At the back of a servo motor, a cover has to keep oil and dust (IP65) off the encoder and carry the encoder's cable socket. Measured from the joint face on the rear bracket, with x across (to the left, seen from behind the motor) and y up from the shaft axis, the bracket offers a plain pilot 69.96 mm in diameter and 3.5 mm high with a 1.5 mm O-ring round it, and M3 threads 7 mm deep at (-22.5, 35.5) and its quarter turns; the encoder's fixing ears reach a radius of 32 mm, its plug ends 31 mm behind the joint and its wire loop 46 mm behind. The socket points up, 23 mm behind the joint, with its sealing face 53 mm above the axis, a 38.1 mm square plate, M3 screws 29.4 mm apart and a 29 mm barrel below; there is room for 74 mm behind the joint, and 20,000 covers are needed a year.

A closed pot with a socket box on one side suits die casting in A380, with a slide that forms the socket's opening from above.

The pot is 53 mm long with a 3 mm end wall, so its floor lies 49.5 mm behind the joint and clears the wire loop. The barrel wall is mostly 3.5 to 3.9 mm thick, with draft inside and out. At the joint a 70 mm bore is turned for the pilot, and a recess 1.15 mm deep at its mouth squeezes the 1.5 mm O-ring.

The foot is 9 mm thick, so M3 x 16 screws reach nearly 6 mm into the bracket. One screw lies beside the socket box, which is scalloped to let the head and the driver pass.

The box is 42 mm wide, enough for the 38.1 mm plate, and its four M3 holes are blind, so they open no leak path. Short fins and a broad pad on the other three sides run in the die's direction.

The model, in build123d:

```python
"""Encoder cover."""

from functools import cache
from math import cos, radians, sin, tan
from build123d import *

stock = 0.5  # machining stock on the die castings
nose = 0.4  # radius of turned inside corners
cast_radius = 1
draft_in = 3
clearance_hole = {3: 3.4, 4: 4.5, 5: 5.5}
thread_pitch = {3: 0.5, 4: 0.7, 5: 0.8, 6: 1}
gland_depth = 1.15
gland_width = 2
gland_edge = 0.3
pilot_d = 70
pilot_high = 3.5
cover_long, barrel_d, barrel_edge, cover_draft = 53, 76.4, 1.5, 1
cover_wall, end_recess_d, end_recess_deep = 3, 65, 0.5
foot_half, foot_thick, foot_screw_side, foot_notch = 41, 9, 26.8, 30
cover_screw_at, scallop_r = (-22.5, 35.5), 4.4
fin_places, fin_thick, fin_long, fin_root = (24.3, 18, 12, -14.7), 2.7, 40, 0.6
pad_place, pad_wide = -1.5, 16.2
box_half, box_long, box_top, box_centre, box_root = 21, 43.5, 53, -23, 0.8
box_pocket, box_pocket_deep = [(18, 50), (-18, 50), (-18, 35.5), (-7, 40), (7, 40), (18, 35.5)], 3.5
foot_core_at, foot_core_d, foot_core_deep = (21, 37), 4.4, 6.5
opening, opening_boss_r, opening_draft = 34, 3, 2
tapped_deep = 7  # blind M3 threads
plate_holes = 29.4
HANGS = (Align.CENTER, Align.CENTER, Align.MAX)


def slope(angle):
    return tan(radians(angle))


def turn(point, angle):
    x, y, a = point[0], point[1], radians(angle)
    return (x * cos(a) - y * sin(a), x * sin(a) + y * cos(a), *point[2:])


def pinwheel(*points):
    """The points on all four sides."""
    return [turn(p, 90 * side) for side in range(4) for p in points]


def corners(across, along):
    return [(i * across / 2, j * along / 2) for i, j in ((1, 1), (-1, 1), (-1, -1), (1, -1))]


def bend_arc(before, point, after, radius):
    """Start, middle and end of the arc that rounds the corner at point."""
    back, on = ((p - point).normalized() for p in (before, after))
    half = radians(back.get_angle(on)) / 2
    return [point + back * (radius / tan(half)), point + (back + on).normalized() * (radius / sin(half) - radius), point + on * (radius / tan(half))]


def corner_arc(before, corner, after):
    """The arc at a corner (u, v, radius); the point alone if it is sharp."""
    return bend_arc(*(Vector(p[:2]) for p in (before, corner, after)), corner[2]) if len(corner) > 2 else [Vector(corner)]


def outline(points, plane=Plane.XY):
    """A sketch through corners (u, v) or (u, v, radius)."""
    if sum(a[0] * b[1] - b[0] * a[1] for a, b in zip(points, [*points[1:], points[0]])) < 0:
        points = points[::-1]
    arcs = [corner_arc(points[k - 2], points[k - 1], p) for k, p in enumerate(points)]
    edges = [Edge.make_three_point_arc(*arc) for arc in arcs if len(arc) == 3]
    edges += [Edge.make_line(arcs[k - 1][-1], arc[0]) for k, arc in enumerate(arcs) if (arcs[k - 1][-1] - arc[0]).length > 1e-6]
    with BuildSketch(plane) as sketch:
        add(Face(Wire(edges)))
    return sketch.sketch


def half_section(points):
    """A section (r, z) to revolve about Z."""
    return outline(points, Plane.XZ)


def turned_away(contour, beyond):
    """All between a turned contour and the plane z = beyond."""
    return half_section([*contour, (contour[-1][0], beyond), (contour[0][0], beyond)])


def drill_deep(size, thread_deep):
    return thread_deep + 3 * thread_pitch[size]


def tapped_hole(size, thread_deep):
    """Section of a blind tapped hole that goes down from z = 0."""
    core, deep = (size - thread_pitch[size]) / 2, drill_deep(size, thread_deep)
    return half_section([(0, 0), (size / 2, 0), (size / 2, -thread_deep), (core, -thread_deep), (core, -deep), (0, -deep - core * slope(20))])


@cache
def tapped(size, thread_deep):
    with BuildPart() as hole:
        revolve(tapped_hole(size, thread_deep), Axis.Z)
    return hole.part


def pocket(sketch, deep):
    """A cored pocket with draft and a rounded floor, against its sketch's normal."""
    with BuildPart() as core:
        extrude(sketch, -deep, taper=draft_in)
        mouth = Plane(sketch.faces()[0])
        fillet([e for e in core.edges() if abs(mouth.to_local_coords(e.center()).Z + deep) < 1e-4], 0.5)
    return core.part


def opening_outline(plane):
    """The cored opening under a receptacle, between its four screw bosses."""
    edge, inner = opening / 2, plate_holes / 2 - opening_boss_r
    return outline(pinwheel((edge, inner, 1.7), (inner, inner, opening_boss_r), (inner, edge, 1.7)), plane)


cover_screws = pinwheel(cover_screw_at)
receptacle_screws = corners(plate_holes, plate_holes)


def gland(bore, face, way):
    """The recess for an O-ring at the mouth of a bore, from the face inward."""
    floor, radius = face + way * gland_depth, bore / 2
    return [(radius + gland_width, face), (radius + gland_width, floor, nose), (radius + gland_edge, floor), (radius, floor + way * gland_edge)]


cover_joint = [(box_top + 7, 0), *gland(pilot_d, 0, -1), (pilot_d / 2, -pilot_high - 0.5, nose), (pilot_d / 2 - 2, -pilot_high - 0.5)]
box_face = Plane((0, box_top, box_centre), x_dir=(0, 0, 1), z_dir=(0, 1, 0))
cover_floor = end_recess_deep + cover_wall - cover_long


@cache
def cover_room():
    mouth = pilot_d / 2 - 0.3
    with BuildPart() as room:
        revolve(half_section([(0, stock), (mouth, stock), (mouth + slope(1.4) * (cover_floor - stock), cover_floor, 2), (0, cover_floor)]), Axis.Z)
    return room.part


@cache
def cover_opening():
    with BuildPart() as core:
        extrude(opening_outline(box_face.offset(2)), -(box_top - pilot_d / 2 + 10), taper=opening_draft)
    return core.part


@cache
def finned_barrel():
    """The cover's barrel with its dished end, and the fins and pads blended into it."""
    end_r, dish = barrel_d / 2 - slope(cover_draft) * (cover_long + stock), end_recess_deep - cover_long
    with BuildPart() as barrel:
        revolve(half_section([(0, stock), (barrel_d / 2, stock), (end_r, -cover_long, barrel_edge), (end_recess_d / 2 + 0.3, -cover_long), (end_recess_d / 2, dish), (0, dish)]), Axis.Z)
        with BuildSketch(Plane.XY.offset(stock)):
            with PolarLocations(0, 3, 90, 270):
                with Locations(*[(x, foot_half) for x in fin_places]):
                    Rectangle(fin_thick, 16, align=(Align.CENTER, Align.MAX))
                with Locations((pad_place, foot_half)):
                    Rectangle(pad_wide, 16, align=(Align.CENTER, Align.MAX))
        extrude(amount=-(fin_long + stock), taper=cover_draft)
        skin = barrel.faces().filter_by(GeomType.CONE).sort_by(SortBy.AREA)[-1]
        fillet([e for e in skin.edges() if -fin_long - 1 < e.center().Z < 0 and e.bounding_box().min.Z > -fin_long - 1], fin_root)
    return barrel.part


@cache
def cover_casting():
    joint, fin_side = Plane.XY.offset(stock), fin_places[0] + fin_thick / 2
    with BuildPart() as casting:
        # connector box, scalloped for the screw beside it
        box_cast_top = box_top + stock + slope(cover_draft) * box_long
        extrude(outline([(box_half, 10), (box_half, box_cast_top), (-box_half, box_cast_top), (-box_half, 10)], joint), -(box_long + stock), taper=cover_draft)
        fillet(casting.edges().group_by(Axis.Z)[0].sort_by(Axis.Y)[1:3], cast_radius)
        with Locations((*cover_screw_at, -foot_thick)):
            Cone(scallop_r + 0.6, scallop_r, box_long, align=HANGS, mode=Mode.SUBTRACT)
        add(finned_barrel())
        skin = casting.faces().filter_by(GeomType.CONE).sort_by(SortBy.AREA)[-1]
        fillet([e for e in skin.edges() if e.center().Y > 0 and abs(e.center().Z + box_long) < cast_radius], box_root)
        # foot, cored from the joint face
        foot = pinwheel((foot_notch, foot_screw_side), (fin_side, foot_notch), (fin_side, foot_half), (-foot_screw_side, foot_half, cast_radius))
        extrude(outline(foot, joint), -(foot_thick + stock), taper=cover_draft)
        add(pocket(outline([(x, y, 1.5) for x, y in box_pocket], joint), box_pocket_deep + stock), mode=Mode.SUBTRACT)
        with Locations(*[(x, y, stock) for x, y in pinwheel(foot_core_at)[1:]]):
            Cone(foot_core_d / 2 - 0.4, foot_core_d / 2, foot_core_deep + stock, align=HANGS, mode=Mode.SUBTRACT)
        with Locations(*[(x, y, stock) for x, y in cover_screws]):
            Cone(1, 1.4, foot_core_deep + stock, align=HANGS, mode=Mode.SUBTRACT)
        add(cover_room(), mode=Mode.SUBTRACT)
        add(cover_opening(), mode=Mode.SUBTRACT)
    return casting.part


with BuildPart() as cover:
    add(cover_casting())
    revolve(turned_away(cover_joint, 5), Axis.Z, mode=Mode.SUBTRACT)
    split(bisect_by=box_face, keep=Keep.BOTTOM)
    with Locations(*cover_screws):
        Hole(clearance_hole[3] / 2, foot_thick)
    with Locations(*[box_face.location * Pos(x, y) for x, y in receptacle_screws]):
        add(tapped(3, tapped_deep), mode=Mode.SUBTRACT)

result = cover.part
```
